- Stops a battery from rattling under its hold-down strap in a mobile robot.
- Battery: 205 mm wide, 270 mm long, 11 kg, with a flat plastic top. Its height varies by ±1 mm.
- Strap: steel S235, 2 mm thick and 56 mm wide, crossing the battery's width. Its underside is 4 mm above the nominal battery top, and its legs are 208 mm apart inside and 116 mm long, with their feet screwed down.
- The battery must stay pressed down with at least its own weight, 108 N, on rough floors.
- Dry to damp, 0 to 40 °C; years under constant squeeze.
- It should stay with the strap when the battery is changed.
- 150 a year.

The gap runs from 3 to 5 mm, so the pad has to be springy and thicker than the largest gap. I use closed-cell foam, which doesn't soak up water, 10 mm thick. Under a rigid strap it would be squeezed by 6 mm in the nominal 4 mm gap, and at the 5 mm extreme still by 5 mm.

The plan is 180 x 50 mm. That leaves 3 mm of strap on each long side and 14 mm at each end, clear of the strap's bends. The area is 9,000 mm². A foam that gives 0.03 MPa at a third squeeze then presses with 270 N at that squeeze. A 6 mm pad of it would be squeezed by 1 mm in the widest gap, and under a rigid strap would press there with 135 N. But the strap bows up by about 0.45 mm per 100 N, averaged over the pad, and that comes off the squeeze. In the widest gap it would leave 135 / (1 + 135 x 0.0045) = 84 N.

So a 6 mm pad would miss the battery's 108 N by 24 N when new, and by more as the foam takes a set. That is why the pad is 10 mm thick. The same foam then gives 81 N per mm, and in the widest gap 5 x 81 / (1 + 81 x 0.0045), about 300 N, of which 36% must remain after years of squeeze. In the narrowest gap it presses with about 500 N, which bends the strap to some 210 MPa, below its yield point of 235 MPa. The 0.03 MPa and the 36% go into the foam's specification.

The blank is laser cut from sheet, with 4 mm corners, since 150 a year doesn't call for a die. It is glued to the strap. Before it is squeezed, it holds the strap's feet up to 7 mm off their seat, and the M6 x 8 screws catch only below 4 mm. So each foot is pressed down by hand, with up to about 140 N, while its screw is started.

The model, in build123d:

```python
"""Battery pad."""

import math
from build123d import *

PAD = (180, 50, 4)
PAD_T = 10  # keeps enough squeeze when the strap bows up


def sin(a):
    return math.sin(math.radians(a))


def tan(a):
    return math.tan(math.radians(a))


def outline(points):
    """A flat face from corners (x, y) or (x, y, radius)."""
    corners, runs = [Vector(*p[:2]) for p in points], []
    for k, p in enumerate(corners):
        radius = points[k][2] if len(points[k]) > 2 else 0
        back, on = (corners[k - 1] - p).normalized(), (corners[(k + 1) % len(corners)] - p).normalized()
        half = back.get_angle(on) / 2
        runs.append([p + back * (radius / tan(half)), p + (back + on).normalized() * (radius / sin(half) - radius), p + on * (radius / tan(half))] if radius else [p])
    edges = []
    for run, following in zip(runs, runs[1:] + runs[:1]):
        edges += [Edge.make_three_point_arc(*run)] if len(run) > 1 else []
        edges += [Edge.make_line(run[-1], following[0])] if (run[-1] - following[0]).length > 1e-6 else []
    face = Face(Wire(edges))
    return face if face.normal_at().Z > 0 else -face


def slab(size, z0, z1, at=(0, 0), mode=Mode.ADD, on=Location()):
    """Adds a block of size (x, y) or (x, y, corner radius), from z0 to z1."""
    corners = [(at[0] + i * size[0] / 2, at[1] + j * size[1] / 2, *size[2:]) for i, j in ((-1, -1), (1, -1), (1, 1), (-1, 1))]
    extrude(on * Pos(0, 0, z0) * outline(corners), z1 - z0, mode=mode)


with BuildPart() as pad:
    slab(PAD, 0, PAD_T)

result = pad.part
```
